- A longitudinal member on each side of a van's aluminium frame; the plastic sill is taped to it.
- Datum: front face of the first of four cross-beams, at the level of their undersides.
- Cross-beams: 60 wide, centred 30, 560, 1,170 and 1,660 mm behind the datum. Their ends stop 61 mm inboard of the plane that the sill's tape needs.
- The tape is 20 mm wide and lies 2 to 22 mm below the beams' undersides, along the whole length.
- Two 30 mm square hangers for the sill's lower edge are welded on from below, 530 and 1,650 mm behind the datum. A wheel-arch liner's bracket and, on the right, the charging inlet's bracket are welded on too.
- Wheel-arch liners stand 80 mm ahead of the datum and 1,780 mm behind it.
- Load: 15 kg of sill and fittings, with shocks of 3 g.
- Salt spray. 100 a year.

Geometry sizes this rail more than load does. It must bridge the 61 mm from the beam ends to the sill and still lie far enough under the beams to be welded. A width of 100 mm leaves 39 mm of overlap.

A 30 mm height gives the 20 mm tape a flat edge with room to spare, and hangs no lower than it needs to.

6061-T6 box section, 100 × 30 × 3 mm, welds to the aluminium beams. The worst span is 610 mm, and 450 N in its middle gives 69 N·m. Over 7.8 cm³ that is 9 MPa, so the wall could be thinner for strength; 3 mm is kept for welding.

The rail is sawn square to 1,690 mm, flush with the outer faces of the first and last beams. It needs no holes, because everything is welded or taped on.

The part in FreeCAD (millimetres):

```python
"""Side rail. It runs back along z from the datum's face; y is up, and the beams' undersides are at y = 15."""

import FreeCAD as App
import Part
from FreeCAD import Vector

SIDE_RAIL = (100, 30, 3)
SIDE_RAIL_Y = (470, 2160)


def length_of(ends):
    return ends[1] - ends[0]


section = SIDE_RAIL
length = length_of(SIDE_RAIL_Y)

width, height, wall = section
outer = Part.makeBox(width, height, length, Vector(-width / 2, -height / 2, 0))
inner = Part.makeBox(
    width - 2 * wall,
    height - 2 * wall,
    length,
    Vector(-width / 2 + wall, -height / 2 + wall, 0),
)
piece = outer.cut(inner)

result = piece
Part.show(result)
```
